The lid of a vehicle's hull is welded from 1.5 mm aluminium sheet and needs stiffening across its roof, which carries about 4 kg of sensors; on rough ground these press with 120 N. The stiffener stands upright across the lid and follows its inner faces. On each side of the centre plane these run through the following points, in mm out from that plane and up from the top of the lid's sill, a flat flange inside the walls, 14.5 mm above their lower edge, on which the stiffener's feet stand: (498, 0), (498, 175.5), (400, 175.5) and (225, 335.5), and then level across the roof. The sheet's bends have an inner radius of 1.5 mm. The nearest cables cross about 38 mm below the roof. Two go into each lid, so six are needed a year.

An arch that touches the lid all the way round ties roof, shoulders and side walls together. It is flat, so it is laser-cut from 2 mm 5052 sheet, which welds to the lid.

It is 32 mm deep, clear of the cables. As a check I let one rib alone carry the 120 N, as a straight beam over the full width of 996 mm. That gives 30 N m on 2 x 32² / 6 = 341 mm³, or 88 MPa, against a yield of about 190 for the H32 sheet as bought. Beside a weld the yield falls to about 65, so the bare rib would not do. In the lid the welded sheet works with it: a strip 40 mm wide raises the section modulus to 587 mm³ at the rib's free edge, which leaves 51 MPa there and 17 MPa at the weld. The arch's legs help further.

At the shoulder and the roof's edge the outer corners are rounded to 5 mm, to stay clear of the bends. The inner corners have a radius of 20 mm, so that no crack starts there.

CAD program (FreeCAD, mm):

```python
"""Roof rib, drawn flat: x runs across the lid and y up. The top of the sill, on which its feet stand, is at y = 734.5."""

import math
import FreeCAD as App
import Part
from FreeCAD import Vector

sin = lambda degrees: math.sin(math.radians(degrees))
tan = lambda degrees: math.tan(math.radians(degrees))
atan = lambda rise, run: math.degrees(math.atan2(rise, run))
Z = Vector(0, 0, 1)
LID_T = 1.5
SIDE_X = 498
SHOULDER_Z = 910
FOOT_X = 400
ROOF_X = 225
ROOF_Z = 1070
RIB_T = 2
RIB_DEPTH = 32
TUB_T = 2
TUB_TOP = 724
SEAL_STRIP = (14, 10)
SILL_Z = TUB_TOP + TUB_T + 0.7 * SEAL_STRIP[1]  # underside of the lid's sill, which squeezes a 10 mm foam seal on the hull's lower half by 30 %


def both_sides(points):
    """An outline that is symmetric about x = 0, from its half at +x."""
    return [*points, *[(-p[0], *p[1:]) for p in reversed(points) if p[0]]]


def outline(points):
    """A face from its corners; a third number is that corner's own radius."""
    corners = [Vector(p[0], p[1], 0) for p in points]
    ends = []
    for k, here in enumerate(corners):
        r = points[k][2] if len(points[k]) > 2 else 0
        back = (corners[k - 1] - here).normalize()
        on = (corners[(k + 1) % len(corners)] - here).normalize()
        half = math.degrees(back.getAngle(on)) / 2
        ends.append([here + back * (r / tan(half)), here + (back + on).normalize() * (r / sin(half) - r), here + on * (r / tan(half))] if r else [here])
    edges = []
    for k, corner in enumerate(ends):
        edges.append(Part.LineSegment(ends[k - 1][-1], corner[0]).toShape())
        if len(corner) > 1:
            edges.append(Part.Arc(*corner).toShape())
    return Part.Face(Part.Wire(edges))


def beside(points, distance):
    """An open line of points, moved to its left."""
    line = [Vector(p[0], p[1], 0) for p in points]
    lefts = [Z.cross((b - a).normalize()) for a, b in zip(line, line[1:])]
    moved = [p + (a + b) * (distance / (1 + a.dot(b))) for p, a, b in zip(line, [lefts[0], *lefts], [*lefts, lefts[-1]])]
    return [(p.x, p.y) for p in moved]


def plate(corners, t):
    """A flat piece, as thick above z = 0 as below."""
    face = outline(corners)
    face.translate(Vector(0, 0, -t / 2))
    return face.extrude(Vector(0, 0, t))


HUMP_SLOPE = atan(ROOF_Z - SHOULDER_Z, FOOT_X - ROOF_X)
hump_x = lambda z: FOOT_X - (z - SHOULDER_Z) / tan(HUMP_SLOPE)
top = ROOF_Z

edge = [(SIDE_X, SILL_Z + LID_T), (SIDE_X, SHOULDER_Z), (FOOT_X, SHOULDER_Z), (hump_x(top), top)]
inner = beside([*edge, (0, top)], RIB_DEPTH)[:-1]

result = plate([*both_sides([(*p, r) for p, r in zip(edge, (0, 5, 0, 5))]), *both_sides([(*p, r) for p, r in zip(inner, (0, 20, 20, 20))])[::-1]], RIB_T)
Part.show(result)
```
